We need the end panel of a low folding table top, 400 mm across the table. One long edge butts against the next panel and takes up to 1,250 N of pressure there. Measuring from the middle of that edge, two hinge leaves are screwed underneath at 12, 30 and 48 mm in, on lines 178.5 mm to the left and 157.5 mm to the right, seen from above and looking in from that edge. Two leg sockets sit 95 mm in and 165 mm to each side, each with four screws on a 35 mm radius, at 45° to the edges. The 3.9 mm screws are blunt and reach 7.5 mm into the panel.

Folded under its neighbour, the panel must end within 146.5 mm of the seam, where a hinge lug stands. It turns on pivots 15 mm below the underside at the seam, and goes about 2° past half a turn before the sockets meet the neighbour. It is the eating surface, used outdoors, and may weigh 450 g. We build 40,000 a year.

The panel has to look like furniture, hold short screws and stay under 450 g. I choose 10 mm three-ply bamboo: 145 × 400 × 10 mm at about 0.7 g/cm³ is 406 g, where 12 mm would be 487 g. The 6 mm core runs across the panel to carry the span.

A width of 145 mm leaves 1.5 mm to the lug at half a turn. In the last 2° the rounded outer edge swings out to 142 × cos 2° + 22 × sin 2° + 3 = 145.7 mm, which still leaves 0.8 mm. The board is routed and drilled on a vacuum table, then lacquered. The fourteen pilots are 2.8 mm wide and 8 mm deep, so the screws do not bottom and 2 mm of wood stays over them.

All edges get a 3 mm roundover. That leaves a flat 4 mm high along the seam, and 1,250 N over 4 × 392 mm is only 0.8 MPa. The free corners have a 20 mm radius, and those at the seam 4 mm, so the joined top reads as one piece.

The part in FreeCAD (millimetres):

```python
"""Outer panel."""

import math

import FreeCAD as App
import Part
from FreeCAD import Vector

LENGTH = 600
WIDTH = 400
PANEL_T = 10
INNER_W = 155
OUTER_W = LENGTH / 2 - INNER_W
CORNER_R, SEAM_R, EDGE_R = 20, 4, 3
PILOT_D = 2.8
PILOT_DEPTH = 8
HINGE_Y = 168
SHEET = 2
WASHER_T = 1
SCREW_LINE = 9
OUTER_SCREWS = (12, 30, 48)
EYE_Y = (SHEET + WASHER_T) / 2
LEG_X = 250
LEG_Y = 165
ARM_L = 35
ARM_TURN = 135

HINGE_SCREWS = [(x, y + EYE_Y + SCREW_LINE) for y in (-HINGE_Y, HINGE_Y) for x in OUTER_SCREWS]
SOCKET_ANGLES = [math.radians(ARM_TURN + turn) for turn in (0, 90, 180, 270)]
SOCKET_SCREWS = [
    (LEG_X - INNER_W + ARM_L * math.cos(a), y + ARM_L * math.sin(a))
    for y in (-LEG_Y, LEG_Y)
    for a in SOCKET_ANGLES
]
OUTER_PILOTS = HINGE_SCREWS + SOCKET_SCREWS


def is_upright(edge):
    return abs(edge.CenterOfMass.z - PANEL_T / 2) < 0.01


panel = Part.makeBox(OUTER_W, WIDTH, PANEL_T, Vector(0, -WIDTH / 2, 0))
seam_edges = [e for e in panel.Edges if is_upright(e) and e.CenterOfMass.x < 0.01]
panel = panel.makeFillet(SEAM_R, seam_edges)
corner_edges = [e for e in panel.Edges if is_upright(e) and e.CenterOfMass.x > OUTER_W - 0.01]
panel = panel.makeFillet(CORNER_R, corner_edges)
panel = panel.makeFillet(EDGE_R, [e for e in panel.Edges if not is_upright(e)])

pilots = [Part.makeCylinder(PILOT_D / 2, PILOT_DEPTH, Vector(x, y, 0)) for x, y in OUTER_PILOTS]

result = panel.cut(pilots)
Part.show(result)
```
